Two antennae wave on a display insect's head, one on each side. This part is the fixed axle for both.

Distances are from the head's middle plane:
- It is welded into one upright steel plate, 8 mm thick, whose faces lie 20 and 28 mm to the right.
- Each antenna turns on a bronze bush with a 15 mm bore, 25 mm long and centred 66 mm out. The bushes swing ±12°, 18 times a minute, oiled for life.
- Neither bush may drift inward or come off. A 1 mm shim goes outside each.
- A visitor may pull an antenna with 150 N across the axle, 365 mm out.
- There is room to 90 mm on each side.

The figure is built 20 times a year.

One straight bar through the plate keeps both pivots in line. It is turned from S355, 20 mm thick for 107 mm between two shoulders, which stop the bushes 53.5 mm out.

At a shoulder the pull acts 311 mm away: 47 N·m over 329 mm³ gives 142 MPa. At the plate the lever from the left antenna is 385 mm. The 58 N·m there meets the full 20 mm, so the stress is only 74 MPa.

The journals are ground to 14.97 mm, which gives 0.03 mm of running play. Each is 29.9 mm long: bush, shim, 0.3 mm of end play, a 1.1 mm groove for a circlip and 2.5 mm of steel beyond it. The groove lies outside the bush, where the pull does not bend the bar.

The model, in CadQuery:

```python
"""Antenna post, along Z, with the head's middle plane at z = 0. A journal at each end, for the antennae's bushes."""

import cadquery as cq

LEAD = 0.5  # lead-in on the shaft's ends
SHIM = 1
HOUSING = 55
RUNNING, END_PLAY, CLIP_GROOVE, CLIP_END = 0.03, 0.3, 1.1, 2.5  # journals in bronze: under the bush's bore, and longer than bush and shim; their DIN 471 groove
ANTENNA_Y = 66
ANTENNA_POST = 20
ANTENNA_BUSH, ANTENNA_CLIP = (15, 21, 25), 14.3  # bore, outside and length; the floor of the circlip's groove


def groove(floor, start, width):
    """A groove in a turned bar."""
    return cq.Workplane("XY", origin=(0, 0, start)).circle(HOUSING).circle(floor / 2).extrude(width)


def journal_length(bush):
    return bush[2] + SHIM + END_PLAY + CLIP_GROOVE + CLIP_END


def make_journal(bush, floor):
    """From a shoulder at z = 0: it takes a bush, a shim and a circlip."""
    length = journal_length(bush)
    return (
        cq.Workplane("XY")
        .circle((bush[0] - RUNNING) / 2)
        .extrude(length)
        .faces(">Z")
        .edges()
        .chamfer(LEAD)
        .cut(groove(floor, length - CLIP_END - CLIP_GROOVE, CLIP_GROOVE))
    )


ANTENNA_SHOULDER = ANTENNA_Y - ANTENNA_BUSH[2] / 2

journal = make_journal(ANTENNA_BUSH, ANTENNA_CLIP).translate((0, 0, ANTENNA_SHOULDER))

post = (
    cq.Workplane("XY")
    .circle(ANTENNA_POST / 2)
    .extrude(ANTENNA_SHOULDER, both=True)
    .union(journal)
    .union(journal.mirror("XY"))
)

result = post
```
